This link joins the shoulder and elbow of a 7 kg robot arm. Datum: shoulder axis at the robot's middle plane; y runs along the axis, z toward the elbow.

- Shoulder reducer: output face y = 107, disc Ø97, twelve M5 on Ø72; flange Ø147 from y = 82 to 93; seal Ø127.
- Elbow reducer at z = 365: output face y = 79, disc Ø76, twelve M4 on Ø57; flange Ø115 from y = 58 to 67; seal Ø100.
- Stop tongues enter from the reducers: radius 70.5, 7 wide, to y = 109 (swing −100° to +135°); radius 55.5, 5 wide, to y = 81 (−210° to +79°). At 0° each stands on the side away from the other joint; both need buffered ends.
- Screw heads and the tongues' plates stand on the reducers' flanges, up to y = 99 at the shoulder and 71 at the elbow.
- Between each output and the link lie a cable tube's collar, 2 thick (Ø56 and Ø44), and a Ø3 dowel on the screw circle, midway between two screws.
- The link also takes seven M4 cover screws, an M5 screw for the harness clip, an M4 earth screw and, in each hub, a Ø3 hole for the zeroing gauge.
- A harness passes both axes (Ø36 and Ø27) and runs between them under covers that lie on y = 146.
- The forearm swings past between the joints, up to y = 85.
- Peak torque 333 N m at the shoulder, 157 at the elbow; a crash puts 12 kN on the shoulder's tongue.
- Dry hall; 1,000 a year.

The crash sets the strength: 12 kN × 70.5 mm = 846 N m. A closed box carries that with little metal, and a core makes it in one sand casting of A356, which suits 1,000 a year better than milling from solid.

The box runs from y = 113, well clear of the forearm, to the cover face at 146, with 4.5 mm walls. At its narrow middle, 127 mm wide, the crash gives about 25 MPa. Round hubs reach inward from the box and shroud the reducers.

Each hub has an 11 mm floor under the output screws, so a 20 mm screw still has 9 mm of thread. Four ribs, 16 mm wide, run out across each thinner web and feed the rim as it freezes. Wide round mouths in the outer face let a driver reach these screws and the harness pass.

The stop grooves are milled 10 mm deep into the hubs, 8 and 6 mm wide, long enough to hold a buffer at each end beyond the swing.

The model, in CadQuery:

```python
"""Upper arm."""

import math
import cadquery as cq

ARM = 365
RANGES = ((-170, 170), (-100, 135), (-210, 79), (-190, 190), (-120, 120), (-360, 360))
OVERRUN = 2
ZERO_D, ZERO_DEPTH, ZERO_PITCH, ZERO_STAGGER, ZERO_INSET = 3, 4, 10, 20, 4
ZERO_THROUGH = 6  # the one in the upper arm's elbow hub goes through the thin shroud
PITCH = {2.5: 0.45, 3: 0.5, 4: 0.7, 5: 0.8, 6: 1, 8: 1.25, 10: 1.5}
CLEAR = {2.5: 2.7, 3: 3.4, 4: 4.5, 5: 5.5, 6: 6.6, 8: 9, 10: 12}
LEAD_IN = 0.5
STOCK = 2  # on machined faces of castings
CLOCK_PIN = 3
PIN_HOLE = 5.5
PIN_FIT = 0.02


class LARGE:
    flange, m = 147, 5
    out_z, out_d, out_pcd = 25, 97, 72
    seal, collar, way = 127, 56, 36
    stop_r, stop_groove, stop_arc, buffer = 70.5, 8, 5, 50


class SMALL:
    flange, m = 115, 4
    out_z, out_d, out_pcd = 21, 76, 57
    seal, collar, way = 100, 44, 27
    stop_r, stop_groove, stop_arc, buffer = 55.5, 6, 5, 20


DRIVE_TURN = {1: 210, 2: 90, 3: 270, 4: 270}  # how each joint's drive is turned about its axis; the stop tongues of J2 (shoulder) and J3 (elbow) stand at these angles at 0°
REDUCER_SCREWS = 12
PILOT = 2
SEAL_ROOM = 7.5
COLLAR_T = 2
COLLAR_PLAY = 0.2
STOP_TONGUE = 10
STOP_PLAY = 0.5
BUFFER_GAP = 0.3
CLIP_REACH = 16
J2_Y = 82
HUB_FLOOR = 11  # what an output's screws go through
SHOULDER_R, ELBOW_R, FRONT_R, REAR_R = 84, 66, 1450, 440
ARM_IN = 113
ARM_WIDEST = 124
ARM_RIM = 146
ARM_WALL, SHROUD_GAP, HUB_WEB, HUB_BLEND = 4.5, 2, 7, 10
HUB_RIBS, HUB_RIB_W, HUB_RIB_ENDS = 4, 16, (63, 60)  # on the web of each hub; its rim is fed through them as it freezes
SHOULDER_SCREWS = [(50, 52), (-24, 65)]
LONG_SCREWS = [(71, 208), (-28, 208)]
END_SCREWS = [(45, 316), (-23, 304), (-7, 409)]
SCAR_INSET, SCAR_W, SCAR_DEPTH, SCAR_ARC, SCAR_ANGLES = 7.7, 3, 0.8, 3, (90, 180)  # pockets in the rim, under the gates of the two end covers
HARNESS_X, ARM_CLIP_Z, HUB_MOUTHS = 4, 150, (60, 50)  # the one clip that holds the harness between J2 and J3
ARM_EARTH_R, ARM_EARTH_ANGLE = 24, 120  # earth screw in the shoulder's hub
J3_Y = 58


def polar(r, angle):
    return r * math.cos(math.radians(angle)), r * math.sin(math.radians(angle))


def ring(pcd, count, first=0):
    """Points on a bolt circle."""
    return [polar(pcd / 2, first + 360 * k / count) for k in range(count)]


def side(y):
    """The side view at y: its x is X, its y is Z, and it looks toward -Y."""
    return cq.Plane((0, y, 0), (1, 0, 0), (0, -1, 0))


def axial(y, z):
    """A plane across a joint's axis at height z: its x is X, its y is -Z, and it looks toward +Y."""
    return cq.Plane((0, y, z), (1, 0, 0), (0, 1, 0))


def offset(at, distance):
    """The plane at, moved along its normal."""
    return cq.Plane(at.origin + at.zDir * distance, at.xDir, at.zDir)


def outline(points):
    """A wire through corners (x, y) or (x, y, radius)."""
    face = cq.Face.makeFromWires(cq.Wire.makePolygon([cq.Vector(p[0], p[1], 0) for p in points], close=True))
    for x, y, r in (p for p in points if len(p) > 2):
        corner = min(face.Vertices(), key=lambda v: (v.Center() - cq.Vector(x, y, 0)).Length)
        face = face.fillet2D(r, [corner])
    return face.outerWire()


def turned(points, at=cq.Plane.XY()):
    """The solid that an outline of (radius, height) sweeps about the normal of at."""
    section = cq.Plane(at.origin, at.xDir, at.yDir * -1)
    wire = outline(points).moved(cq.Location(section))
    return cq.Workplane(section).add(wire).toPending().revolve(360, (0, 0, 0), (0, 1, 0))


def touching(a, b, r, hand):
    """The circle (x, y, r) that touches the circles a and b; a negative radius is hollow."""
    da, db, run = abs(r - a[2]), abs(r - b[2]), math.dist(a[:2], b[:2])
    angle = math.atan2(b[1] - a[1], b[0] - a[0]) + hand * math.acos((da * da + run * run - db * db) / (2 * da * run))
    return a[0] + da * math.cos(angle), a[1] + da * math.sin(angle), r


def band(circles, inset=0):
    """The outline that runs anticlockwise round circles (x, y, r), drawn in by inset; a negative radius is hollow."""
    normals, edges = [], []
    for a, b in zip(circles, circles[1:] + circles[:1]):
        lean = round((a[2] - b[2]) / math.dist(a[:2], b[:2]), 10)
        normals.append(math.atan2(b[1] - a[1], b[0] - a[0]) - math.acos(lean))
    spot = lambda c, t: cq.Vector(c[0] + (c[2] - inset) * math.cos(t), c[1] + (c[2] - inset) * math.sin(t), 0)
    for c, following, start, end in zip(circles, circles[1:] + circles[:1], normals[-1:] + normals, normals):
        turn = (end - start) % math.tau if c[2] > 0 else -((start - end) % math.tau)
        edges.append(cq.Edge.makeThreePointArc(spot(c, start), spot(c, start + turn / 2), spot(c, end)))
        if (spot(c, end) - spot(following, end)).Length > 1e-3:
            edges.append(cq.Edge.makeLine(spot(c, end), spot(following, end)))
    return cq.Wire.assembleEdges(edges)


def slot(a, b, width):
    """End circles of a slot from a to b."""
    return [(*a, width / 2), (*b, width / 2)]


def bow(r, first, last, width):
    """Circles of a slot that runs on radius r from the angle first to last."""
    return [(*polar(r, first), width / 2), (0, 0, r + width / 2), (*polar(r, last), width / 2), (0, 0, width / 2 - r)]


def prism(at, circles, depth, above=0):
    """A bar with the outline of circles that reaches depth below the plane at, and above over it."""
    top = offset(at, above)
    return cq.Workplane(top).add(band(circles).moved(cq.Location(top))).toPending().extrude(-(depth + above))


def stack(circles, rows, level=side):
    """A drafted solid through rows (height, inset, edge radius) of one outline."""
    body = cq.Solid.makeLoft([band(circles, inset).moved(cq.Location(level(h))) for h, inset, _ in rows], True)
    for h, _, r in rows:
        if r:
            at = level(h)
            body = body.fillet(r, [e for e in body.Edges() if all(abs((e.positionAt(t) - at.origin).dot(at.zDir)) < 1e-4 for t in (0, 0.5, 1))])
    return cq.Workplane(obj=body)


def pins(at, points, d, depth, above=0):
    """Round bars of diameter d that reach depth below the plane at, and above over it."""
    return cq.Workplane(offset(at, above)).pushPoints(points).circle(d / 2).extrude(-(depth + above))


def tap_drill_depth(m, depth):
    return depth + 3 * PITCH[m]


def tapped(at, points, m, depth, through=False):
    """Tapped holes below the plane at: the thread at its major diameter, and the drill's hole beyond it."""
    r, floor = (m - PITCH[m]) / 2, tap_drill_depth(m, depth)
    end = [(0, -depth)] if through else [(r, -depth), (r, -floor), (0, -floor - 0.6 * r)]
    hole = turned([(0, 0), (m / 2, 0), (m / 2, -depth), *end]).val()
    return cq.Workplane(at).pushPoints(points).eachpoint(lambda loc: hole.moved(loc), True)


def radial(angle, r, z, about):
    """The plane that touches a cylinder of radius r round the normal of about at that angle, and looks out."""
    touch = cq.Plane((*polar(r, angle), z), (*polar(1, angle + 90), 0), (*polar(1, angle), 0))
    return cq.Plane(cq.Location(about) * cq.Location(touch))


def zero_hole(at, depth=ZERO_DEPTH):
    return pins(at, [(0, 0)], ZERO_D, depth, 2)


def staggered(angle, r, z, hand, about):
    """The mouth of one of a pair of zeroing holes, which lie parallel, one to each side of that angle."""
    at, aside = radial(angle, r, z, about), ZERO_STAGGER / 2
    return cq.Plane(at.toWorldCoords((hand * aside, 0, math.sqrt(r * r - aside * aside) - r)), at.xDir, at.zDir)


HALF_STEP = 180 / REDUCER_SCREWS
output_pin = lambda d: [polar(d.out_pcd / 2, HALF_STEP)]


def output_steps(d):
    """Diameter and floor of each step in the link that an output carries: the seal's seat, the pilot, the cable tube's collar."""
    return [(d.seal, d.out_z - PILOT), (d.out_d, d.out_z), (d.collar + COLLAR_PLAY, d.out_z + COLLAR_T + 0.1)]


def cut_output_seat(body, d, at, floor):
    (seal, z1), (pilot, z2), (collar, z3) = output_steps(d)
    z0 = d.out_z - SEAL_ROOM
    return (
        body
        .cut(turned([(0, z0 - 1), (seal / 2 + LEAD_IN, z0 - 1), (seal / 2 + LEAD_IN, z0), (seal / 2, z0 + LEAD_IN), (seal / 2, z1), (pilot / 2 + LEAD_IN, z1), (pilot / 2, z1 + LEAD_IN),
                     (pilot / 2, z2), (collar / 2, z2), (collar / 2, z3), (d.way / 2, z3), (d.way / 2, d.out_z + floor + 4), (0, d.out_z + floor + 4)], at))
        .cut(pins(offset(at, d.out_z + floor), ring(d.out_pcd, REDUCER_SCREWS), CLEAR[d.m], floor, 4))
        .cut(pins(offset(at, d.out_z), output_pin(d), CLOCK_PIN - PIN_FIT, 0, PIN_HOLE))
    )


SHOULDER, ELBOW = (0, 0, SHOULDER_R), (0, ARM, ELBOW_R)
BOW = [SHOULDER, touching(SHOULDER, ELBOW, FRONT_R, 1), ELBOW, touching(ELBOW, SHOULDER, -REAR_R, -1)]
HUBS = ((LARGE, axial(J2_Y, 0), SHOULDER_R), (SMALL, axial(J3_Y, ARM), ELBOW_R))
RIM_PLANE = axial(ARM_RIM, 0)  # its x is X, its y is -Z
from_left = lambda points: [(x, -z) for x, z in points]
SCAR_POCKETS = [(axial(ARM_RIM, z), r - SCAR_INSET, angle - SCAR_ARC, angle + SCAR_ARC) for z, r, angle in zip((0, ARM), (SHOULDER_R, ELBOW_R), SCAR_ANGLES)]
CLIP_SCREWS = [(HARNESS_X + CLIP_REACH, ARM_CLIP_Z)]
SHOULDER_FLOOR, ARM_EARTH_AT = axial(J2_Y + LARGE.out_z + HUB_FLOOR, 0), polar(ARM_EARTH_R, ARM_EARTH_ANGLE)
ARM_ZEROS = [staggered(angle, r - 2.3, ZERO_PITCH - ZERO_INSET, 1, at) for (_, at, r), angle in zip(HUBS, (0, 180))]
STOP_RUNS = ([DRIVE_TURN[2] - end for end in RANGES[1][::-1]], [DRIVE_TURN[3] + end for end in RANGES[2]])


def buffer_arc(d):
    """The angle between the centres of a buffer's two round ends."""
    return math.degrees((d.buffer - d.stop_groove) / d.stop_r)


def stop_groove(d, run):
    """The angles of the two ends of the groove that a stop block's tongue runs in; a buffer lies in each."""
    noses = d.stop_groove - STOP_PLAY - BUFFER_GAP / 2  # from the centre of the tongue's end to that of the buffer's, as they meet
    beyond_run = d.stop_arc + OVERRUN + 2 * math.degrees(math.asin(noses / 2 / d.stop_r)) + buffer_arc(d)
    return run[0] - beyond_run, run[1] + beyond_run


def arm_outside():
    arm = stack(BOW, [(ARM_IN, 0.5, 7), (ARM_WIDEST, 0, 0), (ARM_RIM - 9, 0.6, 12), (ARM_RIM + STOCK, 6.5, 0)])
    for d, at, r in HUBS:  # hubs that shroud the reducers
        top, mouth, shroud, seal = ARM_WIDEST - 2 - at.origin.y, d.out_z - SEAL_ROOM - STOCK, d.flange / 2 + 1.5 - STOCK, d.seal / 2 - STOCK
        arm = arm.union(turned([(0, d.out_z - STOCK), (d.out_d / 2 - 4, d.out_z - STOCK), (d.out_d / 2 - 2, d.out_z - PILOT - STOCK), (seal - 0.5, d.out_z - PILOT - STOCK), (seal, mouth),
                                (shroud - 0.5, mouth), (shroud, 0), (r - 2.6, 0), (r - 1, top), (0, top)], at))
        face = ARM_IN - at.origin.y
        flare = turned([(0, face - 2 * HUB_BLEND), (r - 3.5, face - 2 * HUB_BLEND), (r - 0.4, face + 0.3, HUB_BLEND), (r + 2 * HUB_BLEND, face + 0.3), (r + 2 * HUB_BLEND, face + 2), (0, face + 2)], at)
        flare = flare.intersect(stack(BOW, [(ARM_IN - 2 * HUB_BLEND, 8.5, 0), (ARM_IN + 3, 7.5, 0)]))
        arm = arm.union(flare.cut(pins(at, [(0, 0)], 2 * r - 10, 0, face + 5)))  # the hub runs out into the arm
    return arm


def arm_room():
    room = stack(BOW, [(ARM_IN + ARM_WALL, ARM_WALL + 0.5, 4), (ARM_RIM - 11, ARM_WALL + 0.6, 5), (ARM_RIM - ARM_WALL, ARM_WALL + 3.5, 0)])
    for (d, at, r), mouth, rib_end in zip(HUBS, HUB_MOUTHS, HUB_RIB_ENDS):
        floor, pad, top = d.out_z + HUB_FLOOR + STOCK, d.out_pcd / 2 + d.m + 1, ARM_RIM - at.origin.y
        room = room.cut(pins(offset(at, floor), [(0, 0)], 2 * pad + 2, 12))
        room = room.union(turned([(0, floor), (pad, floor), (pad + 7, d.out_z + HUB_WEB, 4), (r - 7.5, d.out_z + HUB_WEB, 4), (r - 6.5, top - 14), (mouth, top - 8), (mouth, top + 30), (0, top + 30)], at))
        for angle in range(45, 360, 360 // HUB_RIBS):
            rib = slot(polar(pad - 6, angle), polar(rib_end, angle), HUB_RIB_W)
            room = room.cut(stack(rib, [(d.out_z, 0, 0), (floor - 0.5, 0.3, 2)], lambda h: offset(at, h)))
    room = room.cut(pins(RIM_PLANE, from_left(SHOULDER_SCREWS + END_SCREWS[:2] + CLIP_SCREWS), 12, 15))
    for x, z in LONG_SCREWS + END_SCREWS[2:]:  # bosses that run out into the wall
        above = 40 if z > ARM else 0
        way = (0, -1) if z > ARM else (math.copysign(1, x), 0)
        room = room.cut(
            cq.Workplane(offset(RIM_PLANE, above))
            .center(x + 8 * way[0], 8 * way[1] - z)
            .slot2D(28, 12, 90 * way[1])
            .extrude(-(15 + above))
        )
    return room


arm = arm_outside().cut(arm_room())
arm = arm.cut(cq.Workplane(RIM_PLANE).box(1000, 1000, 1000, centered=(True, True, False)))
for (d, at, r), run in zip(HUBS, STOP_RUNS):
    arm = arm.cut(pins(offset(at, SHROUD_GAP), [(0, 0)], 2 * r, 4))
    arm = arm.cut(pins(offset(at, d.out_z - SEAL_ROOM), [(0, 0)], d.flange + 3, 20))
    arm = cut_output_seat(arm, d, at, HUB_FLOOR)
    arm = arm.cut(prism(offset(at, d.out_z - SEAL_ROOM), bow(d.stop_r, *stop_groove(d, run), d.stop_groove), 1, STOP_TONGUE))
    arm = arm.cut(pins(offset(at, d.out_z + HUB_FLOOR), [(0, 0)], d.out_pcd + 2 * d.m + 8, 0, 4))
for at, *arc in SCAR_POCKETS:
    arm = arm.cut(prism(at, bow(*arc, SCAR_W), SCAR_DEPTH, 1))

result = (
    arm
    .cut(tapped(RIM_PLANE, from_left(SHOULDER_SCREWS + LONG_SCREWS + END_SCREWS), 4, 9.5))
    .cut(tapped(RIM_PLANE, from_left(CLIP_SCREWS), 5, 9.5))
    .cut(tapped(SHOULDER_FLOOR, [ARM_EARTH_AT], 4, HUB_FLOOR, True))
    .cut(zero_hole(ARM_ZEROS[0]))
    .cut(zero_hole(ARM_ZEROS[1], depth=ZERO_THROUGH))
)
```
